Pressing this lever down pulls a trunk's lid shut through a loop. Take its pivot as datum: two 4 mm pins in lugs on a base plate, the lugs 24 mm over their outer faces. The loop turns on another 4 mm pin, 15 mm below and 2.5 mm nearer the wall; its eye is 24 mm wide and pulls upward with about 160 N, along a line 3 mm on the wall side of the pivot. The plate's face, 8 mm behind the pivot, is the lever's stop. A spring clip on the plate, 38 mm below the pivot and 26 mm wide when free, should grip the shut lever from inside. A thumb lifts the lower end with up to 40 N; a slat begins 104 mm below. Outdoor use, 400 a year.

Lugs, loop and clip all have to lie inside the lever, so it is a channel open to the wall, 30 mm wide with 2.5 mm cheeks. The 25 mm between them leaves 0.5 mm beside each lug and squeezes the clip by 0.5 mm a side. Near the pivot the outer web is left away, so that the loop can swing.

The shape, with its curved back, suits investment casting in steel. Both pin holes, 4.2 mm, are drilled in a jig, since their positions set the 3 mm that keeps the lever shut.

A tab at the lower end, 3 mm thick, reaches 87 mm below the pivot, short of the slat. Its 13 x 12 mm window leaves 9 mm of metal: 40 N at the tip gives 40 x 14 / (9 x 3²/6) = 41 MPa. To open, the loop's pull needs only 160 x 3/85 = 6 N, plus the clip. The lever is painted.

The part in CadQuery (millimetres):

```python
"""Latch lever, drawn shut. Y runs up and Z out from the wall; the origin lies 10 above the pivot and 10 nearer the wall."""

import cadquery as cq

PIN_HOLE = 4.2
PLATE_T = 2
LEVER_PIN, LOOP_PIN = (-10, 10), (-25, 7.5)  # shut, the loop pulls 3 inside the lever's pin and so presses the lever home
LEVER_W = 30
CHEEK = 2.5

(v, w), tail = LEVER_PIN, -72

lever = (
    cq.Workplane("YZ")
    .moveTo(tail, PLATE_T)
    .lineTo(tail + 8, PLATE_T)
    .lineTo(LOOP_PIN[0], 2.5)
    .lineTo(v, w - 5)
    .sagittaArc((v, w + 5), -5)
    .lineTo(-28, 17)
    .sagittaArc((tail, 10), -4)
    .close()
    .pushPoints([LEVER_PIN, LOOP_PIN])
    .circle(PIN_HOLE / 2)
    .extrude(LEVER_W / 2, both=True)
)

hollow = (
    cq.Workplane("YZ")
    .moveTo(tail + 3, 0)
    .lineTo(0, 0)
    .lineTo(0, 20)
    .lineTo(-31, 20)
    .lineTo(-31, 14.5)
    .sagittaArc((tail + 3, 8.6), -3)
    .close()
    .extrude(LEVER_W / 2 - CHEEK, both=True)
)

window = cq.Workplane("XY", origin=(0, -87, 8.5)).box(13, 12, 3).edges("|Z").fillet(2)
tab = (
    cq.Workplane("XY", origin=(0, 0, 7))
    .moveTo(-11, -97)
    .lineTo(11, -97)
    .lineTo(11, -83)
    .sagittaArc((18, -80), 1)
    .sagittaArc((18, -74), -2.5)
    .lineTo(15, tail)
    .lineTo(-15, tail)
    .lineTo(-18, -74)
    .sagittaArc((-18, -80), -2.5)
    .sagittaArc((-11, -83), 1)
    .close()
    .extrude(3)
    .cut(window)
)

holes = (
    cq.Workplane("XY", origin=(0, -50, 20))
    .rarray(10, 10, 2, 3)
    .circle(2.3)
    .extrude(-10)
)

result = lever.cut(hollow).union(tab).cut(holes)
```
